A detector pole turns on a flat ball bearing, 60 x 78 x 10 mm, that sits in a fixed housing with its top flush with the housing's top face. Something must keep the outer ring from lifting. All sizes are from the bearing's axis and that top face.

- Outer ring: 78 mm outside, about 66 mm inside.
- Inside it, a turning flange 66 mm across rises above the face.
- The housing offers four M3 threads, 4.5 mm deep, on a 45.5 mm radius.
- Midway between these, four fixed screw heads 9.5 mm across stand on a 50 mm radius.
- A motor passes over everything out to 48 mm radius, 5 mm above the face.
- The pole's weight tries to lift the ring at one side with 40 N, and three times that in shocks.
- Quantity: one a year.

Height decides this part. The motor passes 5 mm up, and an M3 button head takes 1.65 mm, so 2 mm sheet leaves 1.35 mm of air. I cut it by laser from 5052-H32. A lift of 120 N is little for a ring of that thickness on four screws.

The bore is 73 mm. It covers 2.5 mm of the outer ring all round and stays 3.5 mm away from the turning flange.

Outside, the plate can't be a full disc over the M3 threads, because the fixed screw heads reach in to a radius of 45.25 mm. So the ring stops at 88 mm diameter, 1.25 mm short of them. Four round lugs of 9 mm carry the 3.4 mm holes out to the threads, in the gaps between the heads.

The part in build123d (millimetres):

```python
"""Bearing retainer. Holds the slewing bearing's outer ring down on its shoulder"""

from math import cos, radians, sin
from build123d import *

SHEET_T = 2
RETAINER_BORE, RETAINER_D, RETAINER_SCREW_R = 73, 88, 45.5
CLEARANCE = {2: 2.4, 3: 3.4, 4: 4.5, 5: 5.5, 6: 6.6}
CUT = Mode.SUBTRACT
CENTRE = [(0, 0)]


def polar(r, angle):
    return r * cos(radians(angle)), r * sin(radians(angle))


def circle_of(r, count, first=0):
    return [polar(r, first + 360 * k / count) for k in range(count)]


def boss(d, start, end, at=CENTRE, plane=Plane.XY, mode=Mode.ADD):
    with BuildSketch(plane.offset(start)) as circles:
        with Locations(*at):
            Circle(d / 2)
    extrude(circles.sketch, end - start, mode=mode)


def bore(d, start, end, at=CENTRE, plane=Plane.XY):
    boss(d, start, end, at, plane, CUT)


RETAINER_SCREWS = circle_of(RETAINER_SCREW_R, 4, 45)

with BuildPart() as p:
    boss(RETAINER_D, 0, SHEET_T)
    boss(9, 0, SHEET_T, RETAINER_SCREWS)
    bore(RETAINER_BORE, 0, SHEET_T)
    bore(CLEARANCE[3], 0, SHEET_T, RETAINER_SCREWS)

result = p.part
```
